Please design the upper deck of our round surface vehicle, 20 a year. It ties the hull to four floats. Datum: the vehicle's axis; everything repeats every 90°.

- Hull: passes through the middle, 548 mm across, and must not touch.
- Floats: 121 mm across, centred at (449, 0), pressed against your underside. Tubes 9 mm across come through at (444, 0) and (485, ±31).
- Tie tubes: 9 mm spigots at radius 312, at 0° and 45°.
- Post: 20 mm across under (369, 0), held by an M6 screw.
- Steel strips on top: M5 screws at radius 312, at 65° and 71°, reaching 7 mm down.
- Leads up to 8.5 mm thick must drop through near (310, -22) and (332, -22).

A davit may lift 22 kg by two opposite tubes at (444, 0). Salt water and sun. Tubes will be cut to your thickness. Overall width: 1,150 mm at most.

The floats sit far outside the hull, so the shape is a ring with four arms rather than a full disc. I rout it from black HDPE sheet, which doesn't corrode and floats. At 8 mm it holds a 7 mm heat-set insert for each M5 strip screw, in a 6 mm hole.

The ring's bore is 554 mm, 3 mm clear of the hull all round. Each arm ends in a 61 mm radius that just covers its float, for a span of 1,020 mm. Where arm meets ring, a 70 mm radius spreads the lifting load.

Honeycomb cells 19 mm across, with 6 mm walls, take out weight, drain water and let the leads through. They stay 9 mm inside the edge and are left out around screws. Holes for tubes and spigots are 9.5 mm, so twenty of them line up without reaming.

The part in FreeCAD (millimetres):

```python
"""Deck."""

import math
import FreeCAD as App
import Part
from FreeCAD import Vector

SPAN = 1020
ARMS = (0, 90, 180, 270)
BOW = 45
DECK_T = 8
DECK_R, DECK_BORE_R = 328, 277
TIP_R, ARM_FLARE, ARM_ROOT_R = 61, 3, 70
CELL_PITCH, CELL_AF, CELL_CORNER_R, CELL_MARGIN = 25, 19, 4.5, 9
CELL_FROM_R, CELL_FIELD_W = 296, 160
FLOAT_R = SPAN / 2 - TIP_R
TIE_R = 312
TIE_HOLE_D = 9.5
POST_R = 369
EYE_R = 444
TIP_BOLTS = ((485, -31), (485, 31))
STRIP_SCREWS = (20, 26)
INSERT_D = 6
CLEAR = {3: 3.4, 4: 4.5, 5: 5.5, 6: 6.6}  # ISO 273 medium


def polar(r, angle):
    return r * math.cos(math.radians(angle)), r * math.sin(math.radians(angle))


TIE_HOLES, FLOAT_BOLTS = ((TIE_R, 0), polar(TIE_R, BOW)), ((EYE_R, 0), *TIP_BOLTS)
ARM_HOLES = ((POST_R, 0), *FLOAT_BOLTS)
STRIP_HOLES = tuple(polar(TIE_R, BOW + a) for a in STRIP_SCREWS)


def deck_outline(inset=0):
    """The plan of the deck without its bore, drawn in by the inset all round."""
    disc_r, tip_r, root_r = DECK_R - inset, TIP_R - inset, ARM_ROOT_R + inset
    side = 90 + ARM_FLARE  # direction square to the arm's side
    cheek = Vector(FLOAT_R, 0, 0) + Vector(*polar(tip_r, side))

    # the root fillet touches both the disc and the arm's side
    root_d = FLOAT_R * math.cos(math.radians(side)) + TIP_R + ARM_ROOT_R
    root_angle = ARM_FLARE + math.degrees(math.asin(root_d / (DECK_R + ARM_ROOT_R)))
    root = Vector(*polar(DECK_R + ARM_ROOT_R, root_angle))
    on_disc = Vector(*polar(disc_r, root_angle))
    on_root = root - Vector(*polar(root_r, (root_angle + side) / 2))
    on_side = root - Vector(*polar(root_r, side))

    def low(p):
        return Vector(p.x, -p.y, 0)

    arm = [
        Part.Arc(low(on_disc), low(on_root), low(on_side)).toShape(),
        Part.LineSegment(low(on_side), low(cheek)).toShape(),
        Part.Arc(low(cheek), Vector(FLOAT_R + tip_r, 0, 0), cheek).toShape(),
        Part.LineSegment(cheek, on_side).toShape(),
        Part.Arc(on_side, on_root, on_disc).toShape(),
        Part.Arc(on_disc, Vector(*polar(disc_r, BOW)), Vector(*polar(disc_r, 90 - root_angle))).toShape(),
    ]
    edges = [e.rotated(Vector(0, 0, 0), Vector(0, 0, 1), a) for a in ARMS for e in arm]
    return Part.Face(Part.Wire(edges))


def honeycomb(screws):
    """The cells of the +x arm: hexagons with round corners, cut short at the margin, and left out where a screw stands."""
    field_w = CELL_FIELD_W - 2 * CELL_CORNER_R
    inner = Part.Face(Part.Wire(Part.makeCircle(CELL_FROM_R + CELL_CORNER_R)))
    field = deck_outline(CELL_MARGIN + CELL_CORNER_R).cut(inner)
    field = field.common(Part.makePlane(SPAN, field_w, Vector(0, -field_w / 2, 0)))
    grid = [(POST_R + (i + row % 2 / 2) * CELL_PITCH, row * CELL_PITCH * math.sqrt(3) / 2) for row in range(-3, 4) for i in range(-3, 6)]
    core_r = (CELL_AF / 2 - CELL_CORNER_R) / math.cos(math.radians(30))
    corners = [Vector(*polar(core_r, 30 + 60 * i)) for i in range(6)]
    cores = []
    for p in grid:
        if all(math.dist(p, s) > 0.6 * CELL_PITCH for s in screws):
            points = [Vector(*p) + c for c in corners]
            hexagon = Part.Face(Part.makePolygon(points + points[:1]))
            cores += hexagon.common(field).Faces
    return [core.makeOffset2D(CELL_CORNER_R) for core in cores if core.Area > 8]


def hole(p, diameter):
    return Part.makeCylinder(diameter / 2, DECK_T, Vector(*p))


m5_holes = STRIP_HOLES
d = INSERT_D

cells = honeycomb(TIE_HOLES + ARM_HOLES + m5_holes)
cutters = [cell.extrude(Vector(0, 0, DECK_T)) for cell in cells]
cutters += [hole(p, TIE_HOLE_D) for p in (*TIE_HOLES, *FLOAT_BOLTS)]
cutters.append(hole((POST_R, 0), CLEAR[6]))
cutters += [hole(p, d) for p in m5_holes]

plate = deck_outline().extrude(Vector(0, 0, DECK_T))
plate = plate.cut(Part.makeCylinder(DECK_BORE_R, DECK_T))
plate = plate.cut([c.rotated(Vector(0, 0, 0), Vector(0, 0, 1), a) for a in ARMS for c in cutters])

result = plate
Part.show(result)
```
